Warm air leaves our alternator sideways through a ring of large openings, with a fan turning right behind them. I need a cover that lets the air out and keeps fingers off the fan while people walk past.

The openings lie between two iron rings, both 566 mm in outside diameter on a level axis. Along that axis the front ring covers x = 5 to 22 and the rear one x = 160 to 177. The fan is 468 mm across. ISO 13857 allows openings 8 mm wide from 20 mm off the moving part.

The cover has to come off for access to the coupling bolts, without moving engine or alternator. At the far side, level with the axis, there is a loose steel spacer 6.35 mm thick. Two M6 bolts pass through it at x = 30 and 152, 299 mm from the axis, and can clamp whatever lies on its upper and lower faces.

Overhead pipes drip now and then; the target is IP21. Volume is 60 a year.

A single springy band can be opened, wrapped round the rings and drawn tight, so nothing else has to be dismantled. It is 0.76 mm DC01, thin enough to flex by hand. A laser cuts it with all its holes, then two ears are bent and the band is rolled.

It runs from x = 8 to 174 and so rests on 14 mm of each ring. The 28 mm ears clamp onto the spacer with the two M6 bolts. When the band touches the rings, its ears are still 6.35 + 2 = 8.35 mm apart, 2 mm more than the spacer, and the bolts pull them in. Ears that met the spacer at that moment would leave nothing to draw tight: rings only 0.3 mm under size leave 0.3 × π = 0.9 mm of slack. The 2 mm take up rings down to 2 / π = 0.6 mm under size; on rings of full size the thin ears bend in to the spacer.

The holes are 8 mm squares. The band is 283 mm from the axis and the fan's edge 234 mm, so fingers are stopped 49 mm away, where 20 would do. Webs of 3.4 mm remain between holes. The 1518 holes give 1518 × 64 = 97,000 mm² of open area.

A plain strip about 68 mm wide lies across the top. Drips can still land on the holes beside it, so IP21 has to be tested. The cut edges are brushed round, since people touch them.

The model, in build123d:

```python
"""Outlet screen. A perforated band, wrapped round the two iron rings, with two bolts that clamp its ends onto a spacer."""

from build123d import *

T08 = 0.76
T64 = 6.35
CLEAR = {4: 4.5, 5: 5.5, 6: 6.6, 8: 9, 10: 11, 12: 13.5, 16: 17.5, 24: 26}  # clearance holes
X, Y, Z = Vector(1, 0, 0), Vector(0, 1, 0), Vector(0, 0, 1)
ADD = Mode.ADD
CUT = Mode.SUBTRACT


def row(pitch, count, middle=0.0):
    return [middle + (k - (count - 1) / 2) * pitch for k in range(count)]


def outline(points):
    """A closed polygon; a third number rounds that corner."""
    with BuildSketch() as sketch:
        with BuildLine():
            Polyline([p[:2] for p in points], close=True)
        make_face()
        for u, v, radius in (p for p in points if len(p) > 2 and p[2]):
            fillet(sketch.vertices().sort_by_distance((u, v, 0))[0], radius)
    return sketch.sketch


def rect(u0, u1, v0, v1, radius=0.0):
    return outline([(u0, v0, radius), (u1, v0, radius), (u1, v1, radius), (u0, v1, radius)])


def discs(diameter, centres=((0, 0),)):
    with BuildSketch() as sketch:
        with Locations(*centres):
            Circle(diameter / 2)
    return sketch.sketch


def prism(axis, start, end, sketch, mode=ADD, draft=0):
    """Extrudes a sketch along an axis. The sketch is in y, z for "x"; in x, z for "y"; in x, y for "z"."""
    plane, way = {"x": (Plane.YZ.offset(start), X), "y": (Plane.XZ.offset(-start), Y), "z": (Plane.XY.offset(start), Z)}[axis]
    way = way * (1 if end > start else -1)
    if not draft:
        return extrude([plane * face for face in sketch.faces()], abs(end - start), dir=way, mode=mode)
    block = extrude(sketch.faces(), abs(end - start), taper=draft, mode=Mode.PRIVATE)
    return add(plane * (block if way.dot(plane.z_dir) > 0 else block.mirror(Plane.XY)), mode=mode)


def seats(points, normal):
    """Places for screws and fittings: on a face, with z pointing out of it."""
    across = Y if abs(Vector(normal).normalized().X) > 0.9 else X
    return [Location(Plane(p, x_dir=across, z_dir=normal)) for p in points]


def rounds(places, diameter, start, end, mode=ADD):
    """A cylinder at each place, between two heights on its axis."""
    with Locations([place * Pos(0, 0, (start + end) / 2) for place in places]):
        Cylinder(diameter / 2, abs(end - start), mode=mode)


def holes(places, diameter, depth, start=0.0):
    rounds(places, diameter, -start, -depth, CUT)


SCREEN_R = 283
SCREEN_X = (8, 174)
SCREEN_GAP, SCREEN_EAR = T64 + 2, 28  # the ears start 2 wider apart than the spacer, so that the bolts draw the band tight
SCREEN_BOLTS = seats([(x, SCREEN_R + 16, SCREEN_GAP / 2 + T08) for x in (30, 152)], Z)  # on the far side

r, gap = SCREEN_R, SCREEN_GAP / 2
with BuildSketch() as band:
    add(discs(2 * (r + T08)) + rect(0, r + SCREEN_EAR, -gap - T08, gap + T08) - discs(2 * r) - rect(0, 2 * r, -gap, gap))
    for height, radius in ((gap, 2 * T08), (gap + T08, T08)):
        fillet([v for v in band.vertices() if abs(abs(v.Y) - height) < 0.01 and 0 < v.X < r + 1.3], radius)
with BuildPart() as screen:
    prism("x", *SCREEN_X, band.sketch)
    holes(SCREEN_BOLTS, CLEAR[6], 12)
    angles = row(2.3, 74) + row(2.3, 32, 135) + row(2.3, 32, 225)
    add([Rot(a, 0, 0) * Pos(x - 4, -r - 4, -4) * Solid.make_box(8, 8, 8) for a in angles for x in row(11.4, 11, 92)], mode=CUT, clean=False)

result = screen.part
```
